- Carries one rubber foot outside the frame of a bench press, to widen its stance. There are four per press, 8,000 a year, and one shape should serve all corners.
- Datum: the press's middle plane, and the centre line of the base bar above the plate.
- Base bar: M4 threads 49 and 64 mm from the middle.
- Rubber foot, 20 mm across with an M4 screw from below: 15.5 mm outward of the bar's line, 102 mm from the middle at the rear and 117 mm at the front.
- At one rear corner it also holds a control box's support bar with two M5 screws, 23 mm inward of the bar's line, 37 and 77 mm from the middle.
- The side plate's lower edge, 87 to 90 mm from the middle, rests on it.
- Load: 100 N up at the foot.

The front and rear feet differ by 15 mm in reach, and the bar's threads are also 15 mm apart. Three holes in a row at 15 mm pitch therefore serve both: the rear plates use the outer two, the front plates the inner two. The plate is flat and can be turned over, so one piece does for left and right as well.

It is 3 mm S235, laser cut and powder coated. The foot stands at most 27 mm outside the side plate. Over about 70 mm of width the stress is 100 x 27 / (70 x 3²/6) = 26 MPa.

The foot's hole is tapped M4 right through, which saves a nut. The inner side widens into a lobe with two 5.5 mm holes for the support bar; at the other corners these stay empty. All corners are rounded, from 6 to 20 mm, as the plates stick out where hands pass.

The part in CadQuery (millimetres):

```python
"""Foot plate. x runs outward from the base bar, y inward from the tip."""

import cadquery as cq

CLEAR = {3: 3.4, 4: 4.5, 5: 5.5, 6: 6.2}
PLATE = 3
FOOT_BAR_HOLES = (58, 73, 88)  # from the tip
FOOT_RUBBER, FOOT_TONGUE_X, FOOT_TONGUE_HOLES = (15.5, 20), -23, (45, 85)


def outline(*corners):
    """A plate from its corners (x, y, radius)."""
    plate = cq.Workplane("XY").polyline([c[:2] for c in corners]).close().extrude(PLATE / 2, both=True)
    for x, y, radius in corners:
        if radius:
            plate = plate.edges("|Z").edges(cq.selectors.NearestToPointSelector((x, y, 0))).fillet(radius)
    return plate


foot = outline((28.5, 0, 9), (28.5, 36, 14), (10, 55, 6), (10, 96, 8), (-42, 96, 20), (-68, 55, 16), (-1, 0, 18))
for d, places in [(CLEAR[4], [(0, y) for y in FOOT_BAR_HOLES]), (CLEAR[5], [(FOOT_TONGUE_X, y) for y in FOOT_TONGUE_HOLES]), (4, [FOOT_RUBBER])]:
    foot = foot.faces(">Z").workplane(origin=(0, 0, 0)).pushPoints(places).hole(d)

result = foot
```
